- Closes a cast electrical box low on the side of an industrial robot's base. Technicians open it to reach a circuit board or the motors' 600 V terminals.
- The box's rim is flat and machined, 124 x 160 mm outside with 9 mm corners; its wall is 6 mm.
- Four M5 threads lie in the rim's corners, on a 106 x 142 mm rectangle about the box's centre. M5 x 12 screws are used.
- Liquid sealant goes between rim and lid.
- Wood dust all round. A knee or boot may press on the middle with 300 N.
- 3,000 a year.

The rim is flat and already holds the threads, so the lid can be a flat plate with no bends. I cut it by laser from 3 mm aluminium 5052-H32 and powder-coat it. With powder under the screw heads and sealant on the rim, nothing would surely earth the lid over the 600 V terminals. So a 10 mm circle round each hole on the outer face is masked from the powder, and the 8.5 mm screw heads bear on bare metal and earth the lid through the box. The box is painted too, so I ask its designer to keep paint out of the four lid threads, and off a 10 mm circle under the head of each M5 screw that holds the box to the earthed connector box.

The outline follows the box exactly, 124 x 160 mm with 9 mm corners, so no edge stands out to catch a foot. Four 5.5 mm holes give the M5 screws 0.5 mm of play. A 12 mm screw then has 9 mm left for the thread.

Resting on the rim all round, the plate gives about 0.3 mm under 300 N at its middle.

The part in CadQuery (millimetres):

```python
"""Side box lid. z = 0 is the back of the box; the rim, and so the lid's underside, lies at z = 96."""

import cadquery as cq

CLEARANCE = {3: 3.4, 4: 4.5, 5: 5.5, 6: 6.6, 8: 9, 10: 11, 12: 13.5, 16: 17.5, 20: 22}

SIDE_BOX = (124, 160, 96)
LID_THICK = 3

# Powder-coated, except for a masked 10 mm circle round each hole on the outer face, where the screw heads earth the lid
result = (
    cq.Workplane("XY", origin=(0, 0, SIDE_BOX[2]))
    .rect(SIDE_BOX[0], SIDE_BOX[1])
    .extrude(LID_THICK)
    .edges("|Z")
    .fillet(9)
    .faces(">Z")
    .workplane(origin=(0, 0, 0))
    .rarray(SIDE_BOX[0] - 18, SIDE_BOX[1] - 18, 2, 2)
    .hole(CLEARANCE[5])
)
```
